We need the level mounting plate by which a slurry distributor head hangs under its toolbar, 150 a year.

It joins two upright steel cheeks, 9.53 mm thick, whose inner faces are 152.9 mm apart. Their top edges are 92 mm long, and the plate finishes flush with them. Measured from the front end of those edges, four 1/2-13 bolts come down from the toolbar at 24 and 68 mm, 100 mm apart across the cheeks and centred between them. An upright plate closes the back, its front face at 79.3 mm, and comes up to your underside.

In field shocks the head pulls down with 11 kN, shared by the four bolts; the upright plate takes the tilt. The cheeks pull a little as the frame is welded, and the bolts must still line up.

Nuts underneath would be awkward. The rear bolts are only 11.3 mm in front of the upright plate, so a spanner can't turn there. The bolts therefore screw into the plate itself, and that sets its thickness: 12.7 mm gives a 1/2-13 thread one diameter of depth.

Bending agrees with that. Two bolts near each cheek pull with 5.5 kN, 26.5 mm from its face, or 146 N·m. Through the holes, 66.6 mm of width is left, so the stress is 146,000 / 1,790 = 82 MPa. Mild steel S235 carries it.

The blank is a plain rectangle, 92 × 152.9 mm, laser cut and welded in between the cheeks. The four holes are drilled and tapped after welding, so that the pattern is true to the finished frame. Then the frame is zinc plated.

The part in OpenSCAD (millimetres):

```openscad
// Bracket top. The origin is the middle of the underside; the front edge lies at x = -46, and z points up to the toolbar.

$fn = 96;

THICK = 9.53;
HEAVY = 12.7;
D12 = 12.7;
BRACKET_W = 172;
BRACKET_FRONT = 42;
BRACKET_BACK = 134;
BRACKET_GAP = BRACKET_W - 2 * THICK;
MOUNT_SPAN = 100;
TOP_PITCH = 44;
length = BRACKET_BACK - BRACKET_FRONT;
pitch = TOP_PITCH;
eps = 0.01;

difference() {
    translate([-length / 2, -BRACKET_GAP / 2, 0])
        cube([length, BRACKET_GAP, HEAVY]);

    for (x = [-pitch / 2, pitch / 2], y = [-MOUNT_SPAN / 2, MOUNT_SPAN / 2])
        translate([x, y, -eps])
            cylinder(d = D12, h = HEAVY + 2 * eps);
}
```
